Each rubber blade of a robot's squeegee is pressed against an aluminium carrier by a strip. Heights are from the floor, lengths from the squeegee's middle.

- The carrier's upright face is 364 mm long and reaches from 11 to 27 mm.
- The blade is 2.5 mm thick and also ends at 27 mm. Below the carrier it must bend freely.
- Six M3 screws at ±35, ±105 and ±168 mm, 22 mm high, go through strip and blade into the carrier.
- The joint between blade and carrier must seal along its whole length against 8 kPa of suction, with no gaps between screws.
- Dirty water and detergent all day; blades are changed often, so it is handled often.
- 4,000 a year.

What decides this part is stiffness between screws, which are up to 70 mm apart. A 13 mm high strip of 1.5 mm stainless has I = 13 × 1.5³ / 12 = 3.7 mm⁴. If the rubber pushes back with 1 N/mm, the strip bows by 1 × 70⁴ / (384 × 193,000 × 3.7) = 0.09 mm, which 2.5 mm of squeezed rubber makes up.

Stainless 304 stands the dirty water without a coating. The strip is flat, so laser cutting and deburring make it whole, with six 3.4 mm holes.

It is as long as the carrier, 364 mm, and reaches from 14 to 27 mm. Its lower edge thus stays 3 mm above the carrier's. The corners are rounded by 2 mm, for the hands that change the blades. That alone would leave the long edges as sharp as the laser cuts them, and they could cut those hands and the rubber. So all edges, on both faces and at the holes, are broken by 0.2 mm when the strip is deburred.

The model, in build123d:

```python
"""Clamp strip, laid flat: x runs from the squeegee's middle, y is the height above the floor, and z the thickness."""

from functools import cache
from build123d import *

SQUEEGEE_L = 400
CAP_L = 18
CARRIER_L = SQUEEGEE_L - 2 * CAP_L
CARRIER_Z = (11, 27)
STRIP_T = 1.5
EDGE_BREAK = 0.2  # by deburring, for hands and rubber
BLADE_SCREW_Z = 22
BLADE_SCREWS = [-168, -105, -35, 35, 105, 168]  # from its middle
CLEAR = {3: 3.4, 4: 4.5, 5: 5.5, 6: 6.6}


def polygon(points, radii=0):
    """A sketch through the points, with a radius for each corner or one for all."""
    radii = radii if isinstance(radii, (list, tuple)) else [radii] * len(points)
    with BuildSketch(mode=Mode.PRIVATE) as sketch:
        Polygon(*(points if area(points) > 0 else points[::-1]), align=None)
        for point, radius in zip(points, radii):
            if radius > 0:
                fillet(sketch.vertices().sort_by_distance((*point, 0))[0], radius)
    return sketch.sketch


def area(points):
    return sum(a[0] * b[1] - b[0] * a[1] for a, b in zip(points, [*points[1:], points[0]])) / 2


def rectangle(x0, y0, x1, y1, radius=0):
    return polygon([(x0, y0), (x1, y0), (x1, y1), (x0, y1)], radius)


def holes(plane, points, d, reach=4):
    """Cuts through holes, reach to each side of the plane."""
    with Locations(*(plane.location * Pos(*p) for p in points)):
        Cylinder(d / 2, 2 * reach, mode=Mode.SUBTRACT)


@cache
def make_clamp_strip():
    with BuildPart() as bar:
        extrude(rectangle(-CARRIER_L / 2, CARRIER_Z[0] + 3, CARRIER_L / 2, CARRIER_Z[1], 2), STRIP_T)
        holes(Plane.XY, [(x, BLADE_SCREW_Z) for x in BLADE_SCREWS], CLEAR[3])
        chamfer(bar.edges().filter_by(lambda e: abs(e.tangent_at(0.5).Z) < 0.1), EDGE_BREAK)  # round both faces and the holes
    return bar.part


result = make_clamp_strip()
```
